- Body of a welding wire drive. It holds wire guides, pressure lever and motor in line, and carries 350 A to the torch socket.
- Datum: lower front corner of its back face; x along the wire, z up, d out from the back.
- Wire line: z 58, d 27. Guides of 8 mm before and after the roll; torch socket M12 at x 0.
- Drive roll, 36 mm: axis x 115, z 40. An insulating collar of 24 mm comes through from the back.
- Motor behind: three insulating bushes of 10 mm at x/z 52/28, 92/12 and 50/86.
- Lever pivot, M6: 80/88. Spring bolt pivot, M5: 152/44. Both seats at d 32.4.
- Cable lug, M10, on the back at 150/58. Two M6 foot screws from below at x 25 and 75, d 7.
- The wire is pressed with 157 N.
- Room: 170 x 120 x 50 mm. 300 a year.

Everything that must line up with the wire belongs in one piece, and that piece has to conduct. Milled 6061-T6 does both. It stays bare, because a coating would insulate the lug and socket.

A 14 mm web forms the back. Beside the roll's opening it still has about 82 x 14 mm, so 350 A means some 0.3 A/mm². Two bosses rise from it to the wire line, 46 mm deep at the outlet and 32.4 mm at the inlet. The 48 mm between them leave 6 mm either side of the roll.

One 8.1 mm bore runs through both bosses, so the two guides share an axis. M5 screws hold them, as they wear. The lug's M10 hole is 18 mm deep and stops 5 mm short of that bore.

The lever's pivot has its own round boss at the height of the inlet boss. Ribs 5 mm high stiffen the web. All bosses and ribs face one way, so most of the milling is done in one clamping.

The part in FreeCAD (millimetres):

```python
"""Feed block. Drawn upright on its back; y points up (the brief's z) and z to the open side (the brief's d). The brief's datum lies at x 30, y 60, z 0. It stays bare, as it carries the welding current."""

import math

import FreeCAD as App
import Part
from FreeCAD import Vector

WIRE_Y, WIRE_Z, BOSS_W = 45, 118, 24
BLOCK_FACE, BLOCK_WEB, BLOCK_BACK, BLOCK_FRONT, BLOCK_REAR, BLOCK_LOW = 26, 58, 72, 30, 192, 60
BLOCK_SCREWS = [(x, 65) for x in (55, 105)]
ROLL_X = 145
ROLL_D = 36
IDLER = (10, 30, 9)
BLOCK_RIBS, RIB_W, RIB_H = [((38, 64), (104, 64)), ((38, 80), (62, 92)), ((138, 64), (156, 64))], 4, 5
PIVOT_AT = (110, 148)
TENSION_X = 182
SWING_Z = 104
MOTOR_SCREWS = [(82, 88), (122, 72), (80, 146)]
MOTOR_COLLAR = (24, 10)
MOTOR_BUSH = 10
CURRENT_AT = (180, WIRE_Z)
GUIDE = (8, 3)
GUIDE_SCREW_X = 60
X, Y, Z = Vector(1, 0, 0), Vector(0, 1, 0), Vector(0, 0, 1)


def rounded(points):
    """A polygon of (x, y, radius) corners."""
    corners = []
    for i, (x, y, radius) in enumerate(points):
        corner = Vector(x, y, 0)
        back = (Vector(*points[i - 1][:2], 0) - corner).normalize()
        ahead = (Vector(*points[(i + 1) % len(points)][:2], 0) - corner).normalize()
        half = back.getAngle(ahead) / 2
        reach = radius / math.tan(half)
        middle = corner + (back + ahead).normalize() * (radius / math.sin(half) - radius)
        corners.append((corner + back * reach, middle, corner + ahead * reach))
    edges = []
    for i, (start, middle, end) in enumerate(corners):
        edges.append(Part.LineSegment(corners[i - 1][2], start).toShape())
        edges.append(Part.Arc(start, middle, end).toShape())
    return Part.Face(Part.Wire(edges))


def slot(start, end, width):
    """A slot whose round ends are centred on start and end."""
    start, end = Vector(*start, 0), Vector(*end, 0)
    along = (end - start).normalize() * (width / 2)
    side = Vector(-along.y, along.x, 0)
    return Part.Face(Part.Wire([
        Part.LineSegment(start - side, end - side).toShape(),
        Part.Arc(end - side, end + along, end + side).toShape(),
        Part.LineSegment(end + side, start + side).toShape(),
        Part.Arc(start + side, start - along, start - side).toShape(),
    ]))


ROLL_Z = WIRE_Z - ROLL_D / 2


def block_outline():
    return rounded([(BLOCK_FRONT, BLOCK_LOW, 4), (160, BLOCK_LOW, 12), (BLOCK_REAR, 95, 12), (BLOCK_REAR, 140, 8), (160, 166, 12), (66, 166, 12), (BLOCK_FRONT, 136, 4)])


def boss_outline(front, back, low):
    high = WIRE_Z + BOSS_W / 2
    return rounded([(front, low, 3), (back, low, 3), (back, high, 3), (front, high, 3)])


LEVER_BACK = WIRE_Y - IDLER[2] / 2 - 1
LEVER_SEAT = BLOCK_BACK - LEVER_BACK - 0.1
WIRE_LINE = Vector(0, WIRE_Z, BLOCK_BACK - WIRE_Y)
BLOCK_FEET = [Vector(x, BLOCK_LOW, BLOCK_BACK - y) for x, y in BLOCK_SCREWS]
OUTLET_SCREW, INLET_SCREW = WIRE_LINE + X * GUIDE_SCREW_X, WIRE_LINE + X * TENSION_X  # on the wire's axis; they hold the guides, which wear

block = block_outline().extrude(Z * (BLOCK_BACK - BLOCK_WEB))
raised = [
    boss_outline(BLOCK_FRONT, ROLL_X - 24, WIRE_Z - BOSS_W / 2).extrude(Z * (BLOCK_BACK - BLOCK_FACE)),
    boss_outline(ROLL_X + 24, BLOCK_REAR, SWING_Z - 7).extrude(Z * LEVER_SEAT),
]
for start, end in BLOCK_RIBS:
    raised.append(slot(start, end, RIB_W).extrude(Z * (BLOCK_BACK - BLOCK_WEB + RIB_H)))
raised.append(Part.makeCylinder(8, LEVER_SEAT, Vector(*PIVOT_AT, 0)))
block = block.multiFuse(raised).removeSplitter()

holes = [
    Part.makeCylinder(6 / 2, 15, Vector(*PIVOT_AT, LEVER_SEAT), -Z),
    Part.makeCylinder(5 / 2, 13, Vector(TENSION_X, SWING_Z, LEVER_SEAT), -Z),
    Part.makeCylinder(MOTOR_COLLAR[0] / 2, BLOCK_BACK, Vector(ROLL_X, ROLL_Z, -1)),
]
for x, y in MOTOR_SCREWS:
    holes.append(Part.makeCylinder(MOTOR_BUSH / 2, BLOCK_BACK, Vector(x, y, -1)))
holes += [
    Part.makeCylinder((GUIDE[0] + 0.1) / 2, BLOCK_REAR, WIRE_LINE + X * BLOCK_FRONT, X),
    Part.makeCylinder(12 / 2, 20, WIRE_LINE + X * BLOCK_FRONT, X),
    Part.makeCylinder(5 / 2, WIRE_Y - BLOCK_FACE, OUTLET_SCREW, Z),
    Part.makeCylinder(5 / 2, WIRE_Y - BLOCK_FACE, INLET_SCREW, Y),
]
for foot in BLOCK_FEET:
    holes.append(Part.makeCylinder(6 / 2, 14, foot, Y))
holes.append(Part.makeCylinder(10 / 2, 18, Vector(*CURRENT_AT, 0)))
for hole in holes:
    block = block.cut(hole)

result = block.removeSplitter()
Part.show(result)
```
